Job: the upright column in the middle of a vibratory finishing bowl. It is the inner wall of the channel that holds the media, it braces the upper shaft bearing, and the whole bowl is lifted by its top.

Heights from the deck on which it stands:
- Bearing plate inside: a disc of 382.6 mm, from 315.1 to 340.5 mm. It is already in place when the column is lowered over it.
- Channel floor outside: a ring with a 405.4 mm bore, its rim at 162 mm. It comes down over the column afterwards.
- Top flange: 405 mm outside, seated at 507.7 mm.
- An eccentric weight, 330 mm across its swing, turns inside above the bearing plate.

The bearing pulls sideways with up to 23 kN, turning at 1,238 rpm, at a height of 350 mm. Lifting adds 620 kg. Urethane will be cast against the outside. Build rate: 40 a year.

The column has to fit a disc inside and a ring outside, both within 0.2 mm a side. Pipe as delivered is not that round, so the column is turned on both faces. Its stock is a shell of S235, rolled from 15.88 mm plate to 410 mm outside, its seam welded through the full wall, re-rolled to within 2 mm of round across the diameter and sawn to 507.7 mm. The column welds to deck, bearing plate, channel floor and flange.

16 in pipe, 406.4 × 12.7 mm, is too scant. It leaves 0.7 mm a side to turn off outside and 1 mm in the bore, while pipe is commonly sold to ±1% on diameter, here ±4 mm: one that comes at 402.4 mm can't be turned to 405 mm. The rolled shell leaves 2.5 mm a side to turn off outside and 2.4 mm in the bore. The model shows only the finished column.

The outside is 405 mm, with a 2 mm chamfer at the top that leads the channel floor on. The bore is 385 mm for the first 311 mm, then tapers to 383 mm. While the column is lowered, the bearing plate passes with 1.2 mm a side; the close fit begins only for the last 25 mm. A close bore all the way would invite jamming.

This leaves a wall of 10 mm below and 11 mm above. If the column alone held the bearing, the stress at the deck would be 23,000 N × 350 mm / 1.2 million mm³ = 7 MPa, low enough for endless shaking. Lifting adds 6,100 N / 12,400 mm² = 0.5 MPa.

The model, in build123d:

```python
"""Column."""

from build123d import *

PLATE_5_8 = 15.88
PLATE_3_4 = 19.05
PLATE_1 = 25.4
LEAD_IN = 2
DECK_Z, DECK_T = 630, PLATE_5_8
DECK_TOP = DECK_Z + DECK_T
COLUMN_R = 202.5
COLUMN_T = 11  # turned outside and inside, from a shell rolled to 410 outside from 5/8 in plate
TOP_Z = 1198
RING_T = PLATE_1
RING_Z = TOP_Z - RING_T
COLUMN_FLANGE_T = PLATE_3_4
COLUMN_TOP = RING_Z - COLUMN_FLANGE_T
UPPER_SEAT_Z = 985
BEARING_PLATE_T = 24
TUBE_Z1 = UPPER_SEAT_Z - BEARING_PLATE_T


def half_section(*points):
    """Half of a round piece, as (radius, height); a third size rounds that corner."""
    with BuildSketch(Plane.XZ) as half:
        with BuildLine():
            Polyline(*[point[:2] for point in points], close=True)
        make_face()
        for r, z, radius in [point for point in points if len(point) == 3]:
            fillet(half.vertices().sort_by_distance((r, z, 0))[0], radius)
    return half.sketch


def ring_section(outside, inside):
    return half_section(*outside, *inside[::-1])


def column_profile():
    """Outside and inside as (radius, height), both upward. The bore is wide until just under the upper bearing plate; the channel's floor goes on over the chamfer."""
    bore, seat, length = COLUMN_R - COLUMN_T, TUBE_Z1 - DECK_TOP, COLUMN_TOP - DECK_TOP
    wide = bore + LEAD_IN / 2
    return [(COLUMN_R, 0), (COLUMN_R, length - LEAD_IN), (COLUMN_R - LEAD_IN, length)], [(wide, 0), (wide, seat - 2 * LEAD_IN), (bore, seat), (bore, length)]


with BuildPart() as column:
    revolve(ring_section(*column_profile()), Axis.Z)

result = column.part
```
